This block inside a cabinet's centre post turns a quarter turn of either door's handle into the last 3 mm of closing, which squeezes the door's gasket; 1,200 a year are needed, and new tooling only pays at about 10,000. From the post's inner face, its centreline and the level of the handle spindles, these stand 56.5 mm to either side, and each swings a steel cam, 20 mm wide and 54 mm long, from straight down to level, where its face lies 25 mm off the post; a removable 1 mm shim lies under the block. The post is a channel with 45.2 mm of flat width and edges 18.8 mm high, its M5 stud with a 6.5 mm collar and a 15 mm washer stands 20 mm above the spindles, and the block runs without grease and bears 150 N when a latched door is pulled.

Steel cams have to slide here without grease, so I choose acetal, milled from plate because 1,200 a year won't pay for a mould. The block is 45 mm wide and the same on both sides, so one serves both doors.

With its shim, the 24 mm height puts the crest at 25 mm. A cam that still has 3 mm to pull then clears the post's edges by 3.2 mm. The ramp drops 5 mm over 46 mm, about 6 degrees. The cam's rounded tip comes over the block's side about 41 mm below the spindles, where the ramp lies 5 x 35 / 46 = 3.8 mm under the crest; that is more than the pull, so the cam enters freely, with 0.8 mm to spare.

The flat top reaches 6 mm below the spindles. A latched cam rests on it with 16 of its 20 mm, so the gasket can't push the handle back, and 150 N presses with only about 150 / (16 x 20) = 0.5 MPa. The washer stays 2.5 mm above the cam. A 7 mm hole clears the stud's collar even with the shim left out.

The model, in build123d:

```python
"""Strike. z = 0 is its underside on the shim, 1 mm off the post's inner face; y runs down from the spindles' level."""

from build123d import *

STRIKE_W = 45
STRIKE_T = 24
STRIKE_STUD = (0, -20)
STRIKE_TOP, CREST, TOE, RAMP = -30, 6, 52, 5  # downward from the spindles; the ramp's rise
CUT = Mode.SUBTRACT


def holes(d, *places, depth=12):
    with Locations(*places):
        Cylinder(d / 2, depth, mode=CUT)


with BuildPart() as strike:  # lies in the post; both cams climb its ramp and draw their doors in
    with BuildSketch(Plane.YZ):
        Polygon((STRIKE_TOP, 0), (TOE, 0), (TOE, STRIKE_T - RAMP), (CREST, STRIKE_T), (STRIKE_TOP, STRIKE_T), align=None)
    extrude(amount=STRIKE_W / 2, both=True)
    holes(7, STRIKE_STUD, depth=3 * STRIKE_T)

result = strike.part
```
